This plate closes a pool cleaner's 96.6 mm gear chamber at x 138 from below and shares out its water; x runs aft and z up from the floor under the throat. Seven 4.2 mm screws on a 56 mm radius enter shell bosses at z 68, two shell forks with 9.1 mm gaps at (124, ±54) guide the plate's posts as it goes in, 3 mm pins stand at (124, 0), (144, 19.6) and (164, 0), and a valve disc turns on a flat at z 40.5 round the first, with tracks at radii 7.3 to 14 and 15.5 to 21 mm. Water at 193 kPa, briefly 270, pushes down with 1.4 to 2.0 kN and leaves by an upward jet at x 42, z 60, a pusher seated at x 225, z 54, and two forward jets at y ±60 aimed 30 degrees outward, through passages that a flat cover closes at z 22; M5 screws at x 225, z 33 carry the rear wheels; 6,000 a year.

Bare, a 3 mm deck would reach about 52 MPa at 270 kPa, beyond ABS. The passages supply the stiffness: their walls and extra ribs hang below the deck, and the cover welded under them makes a box 20 mm deep. ABS moulds and welds well, and the channels are open for the tool until the cover goes on.

Because the deck still sags a little, the O-ring sits on a 92 mm spigot and seals radially, its 3 mm cord squeezed into a 2.3 mm gap. The pusher's port opens over 70 degrees, about 87 mm², so when wide open the valve hardly throttles its jet.

The forward jets splay 30 degrees, across every tool direction, so their 4 mm holes are drilled afterwards through walls 4.4 mm thick. The pin holes are reamed to 2.97 mm in the same jig for a press fit. Stainless inserts take the wheel screws, and gussets tie the axle to the pusher's riser. The knurled inserts are 7 mm wide and are set hot in 6.4 mm holes, so their knurls melt 0.3 mm into the plastic all round; in 7 mm holes they would find none to melt into, and the wheels could pull out.

The part in CadQuery (millimetres):

```python
"""Bottom plate."""

import cadquery as cq
from math import atan2, cos, degrees, hypot, radians, sin, sqrt, tan

WALL = 3
DRAFT = 0.6  # degrees, on deep ribs, bosses and bores
SLOPE = tan(radians(DRAFT))
MODULE = 0.8
PINION_TEETH = 10
WHEEL_TEETH = 60
STAGE = 5.5
MESH = MODULE * (PINION_TEETH + WHEEL_TEETH) / 2
INLET_X = 164
PROPELLER_PIN, VALVE_PIN = (INLET_X, 0), (124, 0)
IDLER_PIN = ((INLET_X + VALVE_PIN[0]) / 2, sqrt(MESH**2 - ((INLET_X - VALVE_PIN[0]) / 2) ** 2))
PIN_DRILL = 2.8
PIN_REAM = 2.97
GEAR_PIN_Z = 28
PROPELLER_PIN_Z = 42
DECK_Z = 40
SEAT_Z = DECK_Z + 0.5
PROPELLER_Z = SEAT_Z + 3 * STAGE
PIN_SEATS = [(VALVE_PIN, GEAR_PIN_Z), (IDLER_PIN, GEAR_PIN_Z), (PROPELLER_PIN, PROPELLER_PIN_Z)]
CHAMBER_X = 138
CHAMBER_R = 48.3
CHAMBER_SPIGOT_R = 46
CHAMBER_LEDGE_Z = DECK_Z + 1.6
GUIDES = [(VALVE_PIN[0], -54), (VALVE_PIN[0], 54)]
PLATE_SCREW_R, PLATE_SCREW_COUNT, TOWER_D, TOWER_TOP, WELL_D, WELL_BORE, WELL_Z = 56, 7, 8.8, 68, 14, 9.4, 27
WELL_END = 3  # past its screw's axis: each outer well is open outward, between two blunt cheeks
PLATE_SCREWS = [(CHAMBER_X - PLATE_SCREW_R * cos(a), PLATE_SCREW_R * sin(a))
                for a in (radians(360 * k / PLATE_SCREW_COUNT) for k in range(PLATE_SCREW_COUNT))]
AHEAD_TRACK, ASTERN_TRACK = (7.3, 14), (15.5, 21)
AHEAD_PORT = 70
ASTERN_PORTS = [(163, 177), (183, 197)]
VENTURI_PORT_X, VENTURI_PORT_Y = (95.4, 100), 8.5
CHANNEL_Z = 22
CHANNEL_WALL = 2.6
RIB_W, RIM_RIB_R = 2.4, 47.4
VENTURI_D = 4.8
REVERSE_JET_D = 4
JET_SPLAY, JET_WALL = 30, 4.4  # the reversing jets aim outward, past the skirt and the throat
VENTURI_X, VENTURI_TOP = 42, 60
SIDE_CHANNEL_Y, VALVE_WEB_Y, CROSS_RIBS_X = 43, 8.6, (124, 141, 163)
JET_BLOCK_X, JET_BLOCK_Y, JET_Y, JET_Z = (171, 189), 68, 60, 26
AXLE_X, AXLE_END, AXLE_GUSSET = 225, 69, (52, 50)
RISER_L, RISER_W, RISER_TOP = 28, 38, 54
HOLDER_SCREW_Y = 13.5
SPIGOT_D = 13.6
INSERT_HOLE = 6.4  # the knurled inserts are 7 wide, and melt their way in
INSERT_L = 9.5
REAR_R = 33
UP, SIDES = (0, 0, 1), (-1, 1)


def level(z):
    return cq.Plane.named("XY", (0, 0, z))


def polar(r, angle):
    return r * cos(radians(angle)), r * sin(radians(angle))


def turned(points, at=(0, 0)):
    """A round form on the upright axis at that place, from its half section (radius, z)."""
    return cq.Workplane("XZ", origin=(*at, 0)).polyline(points).close().revolve(360, (0, 0, 0), (0, 1, 0))


def discs(places, d, plane):
    return cq.Workplane(plane).pushPoints(places).circle(d / 2)


def slab(x0, x1, y0, y1, plane, radius=0):
    length, width = abs(x1 - x0), abs(y1 - y0)
    centre = cq.Workplane(plane).moveTo((x0 + x1) / 2, (y0 + y1) / 2)
    if radius:
        return centre.rect(length - 2 * radius, width - 2 * radius).offset2D(radius)
    return centre.rect(length, width)


def stadium(a, b, width, plane):
    dx, dy = b[0] - a[0], b[1] - a[1]
    return (cq.Workplane(plane).moveTo((a[0] + b[0]) / 2, (a[1] + b[1]) / 2)
            .slot2D(hypot(dx, dy) + width, width, degrees(atan2(dy, dx))))


def sector(workplane, radii, angles):
    (r0, r1), (a0, a1) = radii, angles
    middle = (a0 + a1) / 2
    return (workplane.moveTo(*polar(r0, a0))
            .threePointArc(polar(r0, middle), polar(r0, a1))
            .lineTo(*polar(r1, a1))
            .threePointArc(polar(r1, middle), polar(r1, a0))
            .close())


def drafted_sector(radii, angles, plane, depth):
    """A sector with draft; the wide end lies in the plane."""
    (r0, r1), (a0, a1), less = radii, angles, 1.5 * SLOPE * abs(depth)
    turn = degrees(less / r0)
    wide = sector(cq.Workplane(plane), radii, angles)
    return sector(wide.workplane(offset=depth), (r0 + less, r1 - less), (a0 + turn, a1 - turn)).loft(ruled=True)


def channels(grow, z):
    """Plans of the venturi, pusher and reversing channels, each grown by so much."""
    plane, bend = level(z), VALVE_PIN[0] - 17
    plans = [stadium((VENTURI_X, 0), (bend - 11.6, 0), 9 + 2 * grow, plane),
             discs(PLATE_SCREWS[:1], 26 + 2 * grow, plane),
             slab(VALVE_PIN[0] + 12, AXLE_X, -5 - grow, 5 + grow, plane),
             slab(AXLE_X - RISER_L / 2 + CHANNEL_WALL - grow, AXLE_X + RISER_L / 2 - CHANNEL_WALL + grow,
                  CHANNEL_WALL - RISER_W / 2 - grow, RISER_W / 2 - CHANNEL_WALL + grow, plane, 2 + grow),
             slab(VALVE_PIN[0] + 5.6 - grow, VALVE_PIN[0] + 16 + grow, -VALVE_WEB_Y - grow, VALVE_WEB_Y + grow, plane),
             slab(VENTURI_PORT_X[0] - 6, VENTURI_PORT_X[1] + 0.8 + grow, -VENTURI_PORT_Y - 0.6 - grow, VENTURI_PORT_Y + 0.6 + grow, plane)]
    for s in SIDES:
        plans += [slab(bend - 4.3 - grow, bend + 4.3 + grow, s * (0.8 - grow), s * 19, plane),
                  stadium((bend, s * 18), (bend + 22, s * SIDE_CHANNEL_Y), 9 + 2 * grow, plane),
                  slab(bend + 22, JET_BLOCK_X[0] + 9, s * (SIDE_CHANNEL_Y - 4 - grow), s * (SIDE_CHANNEL_Y + 4 + grow), plane),
                  slab(JET_BLOCK_X[0] + JET_WALL - grow, JET_BLOCK_X[1] - CHANNEL_WALL + grow,
                       s * (SIDE_CHANNEL_Y - 5 - grow), s * (JET_BLOCK_Y - CHANNEL_WALL + grow), plane, 1 + grow)]
    return plans


def ribs(width, z):
    """Plans of the ribs between the channels."""
    plane, plans = level(z), []
    for s in SIDES:
        web = s * (VALVE_WEB_Y + CHANNEL_WALL / 2)
        plans.append(slab(VALVE_PIN[0] - 12, VALVE_PIN[0] + 4, web - width / 2, web + width / 2, plane))
        for x in CROSS_RIBS_X:
            inner, outer = (VALVE_WEB_Y + 1, 36) if x == VALVE_PIN[0] else (0, SIDE_CHANNEL_Y)
            plans.append(slab(x - width / 2, x + width / 2, s * inner, s * outer, plane))
    return plans


def reversing_jet(side):
    """Its mouth, with z along the jet."""
    return cq.Plane(origin=(JET_BLOCK_X[0], side * JET_Y, JET_Z), xDir=UP, normal=(*polar(1, 180 - side * JET_SPLAY), 0))


under, chamber, riser = DECK_Z - WALL, (CHAMBER_X, 0), (AXLE_X, 0)
plate = discs([chamber], 2 * PLATE_SCREW_R + 10, level(under)).extrude(WALL)
for plan in channels(CHANNEL_WALL, DECK_Z):
    plate = plate.union(plan.extrude(CHANNEL_Z - DECK_Z, taper=DRAFT))

# The water bears on the deck with 1410 N. Deck, ribs and welded cover form a box 20 deep, and deep wells lead its load into the screws
for plan in ribs(RIB_W, DECK_Z):
    plate = plate.union(plan.extrude(CHANNEL_Z - DECK_Z, taper=DRAFT))
half = RIB_W / 2
plate = plate.union(turned([(RIM_RIB_R - half, CHANNEL_Z), (RIM_RIB_R + half, CHANNEL_Z),
                            (RIM_RIB_R + half + 0.2, under), (RIM_RIB_R - half - 0.2, under)], chamber))
for x, y in PLATE_SCREWS[1:]:
    toward = cq.Plane(origin=(CHAMBER_X, 0, under), xDir=(x - CHAMBER_X, y, 0), normal=UP)
    plate = plate.union(slab(RIM_RIB_R - 1, PLATE_SCREW_R + WELL_END, -WELL_D / 2, WELL_D / 2, toward, 1.5)
                        .extrude(WELL_Z - under, taper=DRAFT))
for s in SIDES:  # the jet blocks' thick front walls aim the jets
    plate = plate.union(slab(JET_BLOCK_X[0], JET_BLOCK_X[0] + JET_WALL + 1, s * SIDE_CHANNEL_Y, s * (JET_BLOCK_Y - 0.6), level(DECK_Z), 1.5)
                        .extrude(CHANNEL_Z - DECK_Z, taper=DRAFT))

# Rear axle, and the riser for the pusher
axle = (cq.Workplane("XZ", origin=(0, AXLE_END, 0))
        .polyline([(AXLE_X - 6.2, DECK_Z), (AXLE_X - 6, REAR_R - 6), (AXLE_X + 6, REAR_R - 6), (AXLE_X + 6.2, DECK_Z)])
        .close().extrude(2 * AXLE_END)
        .edges("|Y").edges("<Z").fillet(5.8))
plate = plate.union(axle)
reach, top = AXLE_GUSSET
gussets = (cq.Workplane("YZ", origin=(AXLE_X - 2, 0, 0))  # from the riser out along the axle
           .polyline([(-reach, DECK_Z), (reach, DECK_Z), (RISER_W / 2 - 1, top), (1 - RISER_W / 2, top)])
           .close().extrude(4)
           .intersect(slab(AXLE_X - 1.4, AXLE_X + 1.4, -reach, reach, level(DECK_Z)).extrude(top - DECK_Z, taper=DRAFT)))
plate = plate.union(gussets)
plate = plate.union(channels(CHANNEL_WALL, DECK_Z)[3].extrude(RISER_TOP - DECK_Z, taper=DRAFT))
for k, plan in enumerate(channels(0, CHANNEL_Z)):
    plate = plate.cut(plan.extrude((RISER_TOP - 3.6 if k == 3 else under) - CHANNEL_Z, taper=DRAFT))
holder_screws = [(AXLE_X, -HOLDER_SCREW_Y), (AXLE_X, HOLDER_SCREW_Y)]
plate = plate.union(discs(holder_screws, 7.4, level(RISER_TOP - 1)).extrude(-14, taper=DRAFT))
plate = plate.cut(discs(holder_screws, 2.8, level(RISER_TOP)).extrude(-13, taper=DRAFT))
socket, gland = SPIGOT_D / 2 + 0.15, SPIGOT_D / 2 + 2.7
plate = plate.cut(turned([(0, RISER_TOP - 4), (socket, RISER_TOP - 4), (socket, RISER_TOP - 1.7),
                          (gland, RISER_TOP - 1.7), (gland, RISER_TOP), (0, RISER_TOP)], riser))
for s in SIDES:
    bore = (cq.Workplane("XZ", origin=(AXLE_X, s * (AXLE_END - INSERT_L), REAR_R)).circle(5.8 / 2)
            .workplane(offset=s * (AXLE_END - INSERT_L - RISER_W / 2)).circle(4.9 / 2)
            .loft(ruled=True))
    mouth = cq.Workplane("XZ", origin=(AXLE_X, s * AXLE_END, REAR_R)).circle(INSERT_HOLE / 2).extrude(s * INSERT_L)
    plate = plate.cut(bore).cut(mouth)

# Venturi and reversing jets
venturi = (VENTURI_X, 0)
plate = plate.union(turned([(0, DECK_Z), (6.4, DECK_Z), (VENTURI_D / 2 + 1.8, VENTURI_TOP), (0, VENTURI_TOP)], venturi))
plate = plate.cut(turned([(0, under - 1), (4.2, under - 1), (VENTURI_D / 2, VENTURI_TOP - 2),
                          (VENTURI_D / 2, VENTURI_TOP), (0, VENTURI_TOP)], venturi))
for s in SIDES:
    plate = plate.cut(cq.Workplane(reversing_jet(s)).workplane(offset=2).circle(REVERSE_JET_D / 2).extrude(-JET_WALL - 5))

# The O-ring is stretched on a spigot and seals radially in the shell's wall, whatever the deck sags
spigot, top = CHAMBER_SPIGOT_R, SEAT_Z + STAGE - 0.5
plate = plate.union(turned([(spigot - 2.4, DECK_Z), (CHAMBER_R - 0.1, DECK_Z), (CHAMBER_R - 0.15, CHAMBER_LEDGE_Z),
                            (spigot + 0.02, CHAMBER_LEDGE_Z), (spigot - 0.02, top - 0.5),
                            (spigot - 0.5, top), (spigot - 2.3, top)], chamber))

# Screw towers and guide posts; the front screw stands in an island in the venturi channel
plate = plate.union(discs(PLATE_SCREWS, TOWER_D, level(DECK_Z)).extrude(TOWER_TOP - DECK_Z, taper=DRAFT))
for at in GUIDES:
    plate = plate.union(turned([(0, DECK_Z), (TOWER_D / 2, DECK_Z), (TOWER_D / 2 - 0.25, TOWER_TOP - 2),
                                (TOWER_D / 2 - 1.3, TOWER_TOP), (0, TOWER_TOP)], at))
plate = plate.union(discs(PLATE_SCREWS[:1], WELL_D, level(under)).extrude(CHANNEL_Z - under, taper=DRAFT))
plate = plate.cut(discs(PLATE_SCREWS, WELL_BORE, level(CHANNEL_Z)).extrude(under - CHANNEL_Z, taper=DRAFT))
plate = plate.cut(discs(PLATE_SCREWS + GUIDES, 5.1, level(under)).extrude(TOWER_TOP - under, taper=DRAFT))

# Valve seat with its ports, the well for the valve's idle pinion, and the pin bosses
plate = plate.union(discs([VALVE_PIN], 2 * ASTERN_TRACK[1] + 3, level(DECK_Z)).extrude(SEAT_Z - DECK_Z))
plate = plate.union(discs([IDLER_PIN], 7, level(DECK_Z)).extrude(SEAT_Z - DECK_Z))
plate = plate.union(discs([VALVE_PIN], 14.2, level(under)).extrude(0.9 - STAGE, taper=DRAFT))
plate = plate.union(discs([VALVE_PIN, IDLER_PIN], 7.4, level(under)).extrude(GEAR_PIN_Z - 3.5 - under, taper=DRAFT))
plate = plate.union(discs([PROPELLER_PIN], 6.2, level(DECK_Z)).extrude(PROPELLER_Z - DECK_Z, taper=DRAFT))
plate = plate.cut(discs([VALVE_PIN], 11.2, level(SEAT_Z)).extrude(-STAGE - 0.3, taper=DRAFT))
for at, z in PIN_SEATS:
    plate = plate.cut(turned([(0, z - 0.5 - 0.3 * PIN_DRILL), (PIN_DRILL / 2, z - 0.5), (PIN_DRILL / 2, z),
                              (PIN_REAM / 2, z), (PIN_REAM / 2, z + 16), (0, z + 16)], at))
valve = cq.Plane.named("XY", (*VALVE_PIN, SEAT_Z))
for radii, angles in [(AHEAD_TRACK, (-AHEAD_PORT / 2, AHEAD_PORT / 2)), *((ASTERN_TRACK, port) for port in ASTERN_PORTS)]:
    plate = plate.cut(drafted_sector(radii, angles, valve, under - SEAT_Z))
plate = plate.cut(slab(*VENTURI_PORT_X, -VENTURI_PORT_Y, VENTURI_PORT_Y, level(under), 1.2).extrude(WALL))

result = plate
```
